Each idler of a small tracked robot hangs on an M4 screw through the side wall. Something has to hold the idler off the wall while the screw is tightened.

Take the wall's outer face as zero. The axle passes through a horizontal slot there, 4.3 mm high and 10.3 long, and is clamped anywhere within 3 mm of its middle. The idler's inner bearing presents its face at 10.4 mm. Its inner ring is 5.6 across, its outer ring begins at 7.2 across, and the shield between them lies 0.2 mm deeper.

The outer ring turns with the idler and must stay free. The track pulls sideways on the axle with up to 12 N, 28.5 mm from the wall.

Indoor use, 8,000 a year.

The two ends need different diameters: a broad foot that bridges a slot, and a narrow nose that touches only a bearing's inner ring. That is a simple turned part, in brass C360 from bar.

The foot is 12 mm across. Above and below the 4.3 mm slot it leaves more than 3 mm of bearing on the wall, so the clamped axle stays square under 12 N x 28.5 mm = 342 N mm.

The nose is 5.8 mm across and 0.8 long. It covers the inner ring and stops well short of the outer one; the sunken shield clears it. A 45 degree cone joins nose and foot, so the part stays stiff right up to the bearing.

The length is 10.4 mm, wall to ring. The 4.2 mm bore lets the M4 screw slide through while keeping the spacer centred on the bearing.

The model, in FreeCAD:

```python
"""Axle spacer. Stands the idler off the wall; its nose bears on the inner ring only."""

import FreeCAD as App
import Part
from FreeCAD import Vector

EDGE = 0.3  # chamfer on turned ends
FLANGE_W = 0.6
IDLER_HUB_FROM = 46
SPACER_D = 12
SPACER_NOSE_D = 5.8
SPACER_NOSE = 0.8
SPACER_BORE = 4.2
CHASSIS_HALF = 35


def turned(profile):
    """Revolves a closed (r, z) profile about Z."""
    points = [Vector(r, 0, z) for r, z in profile]
    section = Part.Face(Part.makePolygon(points + points[:1]))
    return section.revolve(Vector(0, 0, 0), Vector(0, 0, 1), 360)


OUTER_SPACER = IDLER_HUB_FROM - FLANGE_W - CHASSIS_HALF

spacer = turned([(SPACER_BORE / 2, 0), (SPACER_D / 2 - EDGE, 0), (SPACER_D / 2, EDGE), (SPACER_D / 2, OUTER_SPACER - SPACER_NOSE - (SPACER_D - SPACER_NOSE_D) / 2),
                 (SPACER_NOSE_D / 2, OUTER_SPACER - SPACER_NOSE), (SPACER_NOSE_D / 2, OUTER_SPACER), (SPACER_BORE / 2, OUTER_SPACER)])

result = spacer
Part.show(result)
```
